Front half of a toy robot's white, glossy head, 100,000 a year. It must survive an 850 mm drop.

Origin: neck axis at the body's top face; x sideways, y back, z up, mm.
- Back half meets you at y = 0. Seam half widths: 16 at the neck, 23 at z 11, 33.1 at 19, 41.1 at 45, 31.1 at 68, 14.5 at 83; top 86. Four 2.3 mm screws come from behind at (±9, 77.5) and (±21, 14.8), through sockets 4.8 wide and 1 deep.
- Neck hub: 12 mm journal, 18 mm square flange from z 2.6 to 4.9. It turns the head.
- Visor: 62 x 54, corners 15, centred at z 45, loaded from behind. Its back is at y = -12.6; side tabs 1.4 thick reach x = ±33.5.
- Light mask behind it: 2.3 mm screws at (0, 75.2) and (0, 14.8), seated at y = -12.6.
- Dark crown trim: above z 72, ahead of y = -18.4, 0.7 deep; 3 mm peg at z 79.9.

White ABS gives the gloss without paint and takes a drop. The wall is 2 mm, less under the crown trim, and everything inside points along y, so it leaves the mould in one pull.

The face opening is 0.1 mm larger than the visor all round. A rim 1.4 mm thick surrounds it and begins at y = -14, exactly one tab's thickness ahead of the visor's back. The tabs sit against it, and the mask, screwed to two posts that end at y = -12.6, traps them. The visor needs no glue.

Four bosses, 4.6 mm across, run 1 mm past the seam into the back half's sockets, so the halves line up before a screw bites. Their pilot holes are cored up to 18 mm deep, against sink marks.

At the neck, half of the flange's seat is cut here, with a rib on each side that takes the turning force.

The crown's recess has a sleeved hole for the trim's peg. Raised cheeks, 1.6 mm proud, frame the face, each with a small dimple.

CAD program (CadQuery, mm):

```python
"""Helmet front. Z counts from the floor under the robot: it is the brief's z plus 290 (NECK_Z). X and Y are the brief's."""

import math
import cadquery as cq

WALL = 2  # of all shells
DRAFT = 1.8  # degrees; half of it on ribs and bosses
RIB = 1.4
FIT = 0.1  # between mouldings that lie still
RECESS = 0.7  # depth of a trim's seat
PEG = 3
PEG_L = 5
SPIGOT = 1  # how far a boss enters the well that faces it
NECK_Z = 290
LEFT, RIGHT = 1, -1


def tan(degrees):
    return math.tan(math.radians(degrees))


def spot(axis, u, v, h):
    """The point at h along an axis; u and v are the other two coordinates, in the order x, y, z."""
    return cq.Vector(*{"x": (h, u, v), "y": (u, h, v), "z": (u, v, h)}[axis])


def oblong(u0, u1, v0, v1):
    return [(u0, v0), (u1, v0), (u1, v1), (u0, v1)]


def centred(at, wide, high):
    return oblong(at[0] - wide / 2, at[0] + wide / 2, at[1] - high / 2, at[1] + high / 2)


def around(items):
    """Each item with the next one, back to the first."""
    return list(zip(items, items[1:] + items[:1]))


def outline(points, axis, h, r=0, inset=0):
    """A polygon across the axis at h, moved inward by inset, with corners of radius r. A point may carry a radius of its own."""
    flat = [complex(*p[:2]) for p in points]
    turn = math.copysign(1, sum((a.conjugate() * b).imag for a, b in around(flat)))
    ways = [(b - a) / abs(b - a) for a, b in around(flat)]
    corners = []
    for k, p in enumerate(flat):
        come, go = ways[k - 1], ways[k]
        bend = math.atan2((go / come).imag, (go / come).real)
        p += 1j * turn * inset * (come + go) / (1 + math.cos(bend))
        radius = points[k][2] if len(points[k]) > 2 else r
        if radius:
            radius = max(radius - inset * math.copysign(1, bend * turn), 0.3)
            back = radius * math.tan(abs(bend) / 2)
            middle = p + (go - come) / abs(go - come) * radius * (1 / math.cos(bend / 2) - 1)
            corner = [p - come * back, middle, p + go * back]
        else:
            corner = [p]
        corners.append([spot(axis, c.real, c.imag, h) for c in corner])
    edges = []
    for a, b in around(corners):
        if len(a) > 1:
            edges.append(cq.Edge.makeThreePointArc(*a))
        edges.append(cq.Edge.makeLine(a[-1], b[0]))
    return cq.Wire.assembleEdges(edges)


def slab(points, axis, h0, h1, r=0, draft=DRAFT, inset=0):
    """A polygon extruded from h0 to h1, narrowing by the draft."""
    base = outline(points, axis, h0, r, inset)
    if not draft:
        return cq.Solid.extrudeLinear(cq.Face.makeFromWires(base), spot(axis, 0, 0, h1 - h0))
    return cq.Solid.makeLoft([base, outline(points, axis, h1, r, inset + abs(h1 - h0) * tan(draft))], True)


def rod(at, y0, y1, d, draft):
    """A round bar toward the front, d across at y0, narrowing to y1 by the draft."""
    long = y0 - y1
    return cq.Solid.makeCone(d / 2, d / 2 - long * tan(draft), long, cq.Vector(at[0], y0, at[1]), cq.Vector(0, -1, 0))


def depth(skin, at):
    """Where a line toward the front leaves the skin."""
    line = cq.Edge.makeLine(cq.Vector(at[0], 0, at[1]), cq.Vector(at[0], -70, at[1]))
    return min(v.Y for v in line.intersect(skin).Vertices())


def mix(a, b, f):
    return [p + (q - p) * f for p, q in zip(a, b)]


def eased(nodes, soft):
    """Nodes with one more on each side of every corner, so that a spline rounds it over the length soft only."""
    if not soft:
        return nodes
    near = lambda a, b: mix(a, b, min(soft * math.sqrt(len(a) / 3) / math.dist(a, b), 1 / 3))
    return [nodes[0], *(n for a, b, c in zip(nodes, nodes[1:], nodes[2:]) for n in (near(b, a), b, near(b, c))), nodes[-1]]


def moved_in(net, inset):
    """The net of points (s, u, h), with each facet and both end caps moved inward by inset."""
    out = []
    for i, row in enumerate(net):
        out.append([])
        for j, p in enumerate(row):
            downs = [(net[k][j] - p) * (k - i) for k in (i - 1, i + 1) if 0 <= k < len(net)]
            alongs = [(row[k] - p) * (k - j) for k in (j - 1, j + 1) if 0 <= k < len(row)]
            normals = [a.cross(d).normalized() for d in downs for a in alongs]
            cap = None
            if len(downs) == 1:
                cap = (row[-1] - row[0]).cross(row[len(row) // 2] - row[0]).normalized() * (-1 if i else 1)
            shift = cq.Vector(0, 0, 0)
            for _ in range(12):
                for n in normals + ([cap] if cap is not None else []):
                    n_free = cq.Vector(n.x, n.y, 0) if len(alongs) == 1 else n
                    shift = shift + n_free * ((inset - n.dot(shift)) / n.dot(n_free) * (1 if n is cap else 0.25))
            out[-1].append(p + shift)
    return out


def pole_spline(poles):
    """The cubic B-spline with these poles, clamped at both ends, with a knot at every whole number."""
    spans = len(poles) - 3
    knots = [0] * 3 + list(range(spans + 1)) + [spans] * 3

    def point(t):
        k = min(t, spans - 1)
        d = poles[k : k + 4]
        for r in (1, 2, 3):
            for j in range(3, r - 1, -1):
                low, high = knots[k + j], knots[k + j + 4 - r]
                d[j] = d[j - 1] + (d[j] - d[j - 1]) * ((t - low) / (high - low))
        return d[3]

    return cq.Edge.makeSpline(
        [point(t) for t in range(spans + 1)],
        tangents=[(poles[1] - poles[0]) * 3, (poles[-1] - poles[-2]) * 3],
        parameters=[float(t) for t in range(spans + 1)],
        scale=False,
    )


def half_body(rows, inset=0, soft=(4, 4), sections=36):
    """The front half of a body, lofted through rows (s, u, (u, h), ..., u): s runs along z, u along x and h from the parting toward the front.
    soft: how far the corners between rows and between points are rounded; 0 for a round body.
    With inset it is the room inside, which runs on past the parting."""
    net = [[cq.Vector(s, u, h) for u, h in ((first, 0), *points, (last, 0))] for s, first, *points, last in rows]
    for end, way in ((0, 1), (-1, -1)):
        net[end] = [p + cq.Vector(way * p.z * tan(DRAFT), 0, 0) for p in net[end]]
    if inset:
        net = moved_in(net, inset)
    past = 0.6 + inset / 8 if inset else 0
    for row in net:
        row[0], row[-1] = [a + (a - b) * (past / b.z) for a, b in ((row[0], row[1]), (row[-1], row[-2]))]
    columns = eased([[c for p in column for c in p.toTuple()] for column in zip(*net)], soft[1])
    fine = eased([[c for column in columns for c in column[3 * i : 3 * i + 3]] for i in range(len(net))], soft[0])
    for _ in range(4):
        fine = [fine[0], *(mix(a, b, f) for a, b in zip(fine, fine[1:]) for f in (0.25, 0.75)), fine[-1]]
    run = [0]
    for a, b in zip(fine, fine[1:]):
        run.append(run[-1] + sum(math.dist(a[k : k + 3], b[k : k + 3]) for k in range(0, len(a), 3)))

    def section(s):
        i = min(sum(r <= s for r in run), len(run) - 1)
        flat = mix(fine[i - 1], fine[i], (s - run[i - 1]) / (run[i] - run[i - 1]))
        poles = [cq.Vector(u, -h, z) for z, u, h in zip(flat[::3], flat[1::3], flat[2::3])]
        return cq.Wire.assembleEdges([pole_spline(poles), cq.Edge.makeLine(poles[-1], poles[0])])

    for count in range(sections, sections + 12):  # even steps; only a cubic loft is free of ripples
        curved, parting, *caps = cq.Solid.makeLoft([section(run[-1] * k / count) for k in range(count + 1)]).Faces()
        if curved._geomAdaptor().VDegree() <= 3:
            return cq.Solid.makeSolid(cq.Shell.makeShell([curved, cq.Face.makeFromWires(parting.outerWire()), *caps]))


def both_sides(rows):
    """Rows (s, half width, (u, h), ...) from the side to the middle, completed by their mirror image."""
    return [(s, -wide, *((-p[0], *p[1:]) for p in points), *(p for p in points[::-1] if p[0]), wide) for s, wide, *points in rows]


def ovals(rows, full=2.2):
    """Rows (s, half width, height) as round sections; full is 2 for an ellipse."""
    angles = [math.radians(a) for a in range(18, 180, 18)]
    ring = [(-math.copysign(abs(math.cos(a)) ** (2 / full), math.cos(a)), math.sin(a) ** (2 / full)) for a in angles]
    return [(s, -wide, *((u * wide * 1.01, h * high * 1.015) for u, h in ring), wide) for s, wide, high in rows]


def rib(points):
    """A rib that is points at the parting and thickens toward the wall of the shell."""
    return slab(points, "y", 0, -45, draft=-DRAFT / 2)


def post(at, h, d):
    return rod(at, -h, -45, d, -DRAFT / 2)


PILOT, PILOT_L, SHORT_PILOT = 1.9, 18, 6  # at the mouth; 0.8 d where the thread grips. It cores its boss down to the wall
BOSS = 4.6


def pilot(at, top, floor):
    """The pilot hole of a boss, with a lead-in. It ends at a given floor."""
    r = PILOT / 2
    deep = min(abs(floor - top), PILOT_L)
    profile = [(0, -1), (r + 0.3, -1), (r + 0.3, 0), (r, 0.3), (r - deep * tan(DRAFT / 2), deep), (0, deep)]
    return (
        cq.Workplane("XY", origin=(at[0], 0, at[1]))
        .polyline([(a, top - h) for a, h in profile])
        .close()
        .revolve(360, (0, 0, 0), (0, 1, 0))
    )


HEAD_Z = 335
HELMET_ROWS = [(297, 13, 13), (301, 24, 21), (309, 34, 28.5), (321, 40.3, 31.5), (HEAD_Z, 41.6, 32.5), (348, 38.8, 31), (358, 32, 27.5), (365, 21, 21), (367.5, 10, 11)]
CREST_ROWS = [(354, 26, (24, 16), (13, 24), (0, 25)), (364, 22, (20, 16), (12, 25), (0, 26.5)), (373, 14.5, (13.3, 14), (8, 20), (0, 21)), (376, 10.5, (9.5, 9), (5, 13), (0, 13.5))]
NECK_D, JOINT_GAP = 32, 0.5
CHEEK, CHEEK_PROUD = [(6, 310.5), (-12, 312.5, 7), (-17, 335, 30), (-11, 354, 7), (6, 357)], 1.6


def helmet_ball(inset=0):
    return half_body(ovals(HELMET_ROWS, 2.5), inset, soft=(0, 0), sections=24)


def helmet_crest(inset=0):
    return half_body(both_sides(CREST_ROWS), inset, soft=(4, 6), sections=12)


def helmet_skin(inset=0):
    ball = helmet_ball(inset)
    neck = half_body(ovals([(z, NECK_D / 2, NECK_D / 2 - 1) for z in (NECK_Z + JOINT_GAP, 305)], 2.6), inset, soft=(0, 0), sections=2)
    cheeks = [
        ball.moved(cq.Location(cq.Vector(way * CHEEK_PROUD, 0, 0))).intersect(slab(CHEEK, "x", way * 20, way * 50, draft=0, inset=inset))
        for way in (LEFT, RIGHT)
    ]
    return ball.fuse(helmet_crest(inset)).fuse(neck, *cheeks)


JOURNAL_D = 12
HUB_FLANGE, HUB_FLANGE_Z = 9, (2.6, 4.9)


def hub_keys():
    """Two ribs of a shell that take the hub's flange."""
    return [rib(centred((x, NECK_Z + 4.2), RIB, 5.6)) for x in (-7.6, 7.6)]


def hub_notches():
    z0, z1 = HUB_FLANGE_Z
    flange = slab(oblong(-HUB_FLANGE, HUB_FLANGE, NECK_Z + z0, NECK_Z + z1), "y", 0, -(HUB_FLANGE + FIT / 2), inset=-FIT / 2)
    journal = cq.Workplane("XY", origin=(0, 0, NECK_Z - 1)).circle((JOURNAL_D + FIT) / 2).extrude(4.5)
    return [flange, journal]


both = lambda *points: [(way * x, z) for x, z in points for way in (LEFT, RIGHT)]

HELMET_SCREWS = both((9, 367.5), (21, 304.8))
FACE, FACE_R = oblong(-31, 31, 308, 362), 15
VISOR_Y = -12.6
MASK_SCREWS = [(0, 365.2), (0, 304.8)]
CROWN_Z = 362
CROWN_Y = -18.4
CROWN_PEG = (0, 369.9)


def face_prism(inset, y=VISOR_Y):
    """The face's outline, drawn forward from y."""
    return slab(FACE, "y", y, -45, FACE_R, inset=inset + (VISOR_Y - y) * tan(DRAFT))


def make_helmet_front():
    skin, room = helmet_skin(), helmet_skin(WALL)

    # the half shell, with the bosses and ribs that stand inside it; the screw bosses rise past the parting
    rim = slab(FACE, "y", VISOR_Y - RIB, -45, FACE_R, -DRAFT / 2, -1.5)
    bosses = [post(at, -SPIGOT, BOSS) for at in HELMET_SCREWS]
    mask_posts = [post(at, -VISOR_Y, BOSS) for at in MASK_SCREWS]
    peg_sleeve = post(CROWN_PEG, abs(depth(helmet_crest(), CROWN_PEG)) - PEG_L, PEG + 2.4)
    wall = skin.cut(room.cut(rim, *hub_keys(), *bosses, *mask_posts, peg_sleeve))
    front = cq.Solid.makeBox(200, 100, 200, cq.Vector(-100, -100, 250))
    helmet = cq.Workplane(obj=wall.fuse(*(b.cut(front) for b in bosses)))

    # the seat of the crown trim and the hole for its peg
    crown = (
        cq.Workplane("XY", origin=(0, -40, CROWN_Z - 2))
        .box(44, 40 + CROWN_Y, 382 - CROWN_Z, centered=(True, False, False))
        .cut(helmet_ball(RECESS).fuse(helmet_crest(RECESS)))
    )
    peg_hole = cq.Workplane("XZ", origin=(CROWN_PEG[0], -0.5, CROWN_PEG[1])).circle((PEG + FIT) / 2).extrude(69.5)

    pilots = [pilot(at, SPIGOT, depth(room, at)) for at in HELMET_SCREWS]
    mask_pilots = [pilot(at, VISOR_Y, VISOR_Y - SHORT_PILOT) for at in MASK_SCREWS]
    cheek_dimples = [rod(at, depth(skin, at) + 1, -70, 1.6, -10) for at in both((38.2, 321))]

    for tool in [*hub_notches(), face_prism(-FIT, -6), crown, peg_hole, *pilots, *mask_pilots, *cheek_dimples]:
        helmet = helmet.cut(tool)
    return helmet


result = make_helmet_front()
```
